In an air gripper this rod joins a piston to a jaw and also guides the jaw. Taking the free end as zero, the piston's middle is at 47 mm, its 3 mm cross pin at 44 mm, and the jaw's inner face at 93 mm. The jaw's seat is 10 mm across and 10 mm deep. Its last 2.2 mm is a D-shaped recess 9.9 mm across, with its flat 3.83 mm from the axis, and an M5 screw comes through its floor and reaches 9.5 mm into the rod.

The rod slides 14 mm in two 10 mm bushes, 54 mm apart, and through rubbing seals that are pushed on over its ends. It carries 241 N along its axis and 10.3 N m of bending about an axis square to the D's flat. Coolant reaches it outside the body. Mass should be low; 1,000 are made a year.

Seals and bushes want a hard, smooth surface, and coolant wants one that does not rust. Stainless 420 gives both: it is turned, hardened and ground to 9.97 mm, for 0.03 mm play. The rod is 103 mm long.

Where it leaves the jaw it is already tapped, and 10.3 N m on 91 mm³ gives 113 MPa. The middle of the rod adds little strength, so it is drilled 4.2 mm from the jaw's end and 7 mm from the free end. Solid metal remains round the cross hole, which runs along the neutral axis of the bending.

The 9.3 mm nose has a flat that fits the D and stops the rod turning under its screw. Tapers of 20 degrees at both ends let the seals slide on uncut.

The part in CadQuery (millimetres):

```python
"""Piston rod."""

import math
import cadquery as cq

PITCH = {2.5: 0.45, 3: 0.5, 4: 0.7, 5: 0.8}  # ISO metric coarse threads
DRILL_POINT = 140
LEAD = 0.3  # lead-in of small seats
SEAL_LEAD, SEAL_ANGLE = 1.5, 20  # length of the free end's taper, and angle of the tapers at both ends
SEAL_RISE = SEAL_LEAD * math.tan(math.radians(SEAL_ANGLE))
PLAY = 0.03  # comes off each made shaft that runs or slips in an H7 bore
BODY_L = 76
END = BODY_L / 2
GAP = 8  # body to jaw
ROD = 10
ROD_L, ROD_SEAT = 103, 10  # length, and depth in the jaw
ROD_TAIL = END + GAP + ROD_SEAT - ROD_L  # the free end, measured from the piston's middle toward the jaw; the rod is drawn from its free end along +Z
ROD_THREAD = 5
ROD_THREAD_DEPTH = 11
NOSE_D, NOSE_L, NOSE_FLAT = 9.3, 2.5, 3.8  # the nose passes inside the seals' lips, and its flat clocks the rod in the jaw
NOSE_LEAD = (ROD - PLAY - NOSE_D) / 2 / math.tan(math.radians(SEAL_ANGLE))
ROD_CORE_DEPTH = 40
TAIL_BORE = 7
PISTON_TAIL = 39
PISTON_STEP = 3  # seals lie this far to one side of the middle, wear ring and pin to the other
PIN_D = 3


def core(thread):
    return round(thread - PITCH[thread], 2)


def point_length(d):
    return d / 2 / math.tan(math.radians(DRILL_POINT / 2))


def drilled(d, depth):
    """The space of a drilled hole that goes down from the origin."""
    return (
        cq.Workplane("XZ")
        .polyline([(0, 0), (d / 2, 0), (d / 2, -depth), (0, -depth - point_length(d))])
        .close()
        .revolve(360, (0, 0, 0), (0, 1, 0))
    )


def rod_blank(tail):
    """A ground rod with a tapped and flatted nose at the jaw's end, and a bore of the given depth from its free end."""
    r, nose, neck = (ROD - PLAY) / 2, NOSE_D / 2, ROD_L - NOSE_L
    flat = (
        cq.Workplane("YZ")
        .polyline([(r, neck), (r, ROD_L), (NOSE_FLAT - LEAD, ROD_L), (NOSE_FLAT, ROD_L - LEAD), (NOSE_FLAT, neck)])
        .close()
        .extrude(ROD, both=True)
    )
    return (
        cq.Workplane("XZ")
        .polyline([(0, 0), (r - SEAL_RISE, 0), (r, SEAL_LEAD), (r, neck - NOSE_LEAD), (nose, neck), (nose, ROD_L), (0, ROD_L)])
        .close()
        .revolve(360, (0, 0, 0), (0, 1, 0))
        .cut(flat)
        .cut(drilled(core(ROD_THREAD), ROD_CORE_DEPTH).translate((0, 0, ROD_L)))
        .faces(">Z")
        .workplane(origin=(0, 0, 0))
        .hole(ROD_THREAD, ROD_THREAD_DEPTH)
        .cut(drilled(TAIL_BORE, tail).rotate((0, 0, 0), (1, 0, 0), 180))
    )


pin_hole = (
    cq.Workplane("XZ", origin=(0, 0, -ROD_TAIL - PISTON_STEP))  # on the neutral axis of the grip's bending
    .circle(PIN_D / 2)
    .extrude(ROD, both=True)
)

result = rod_blank(PISTON_TAIL).cut(pin_hole)
```
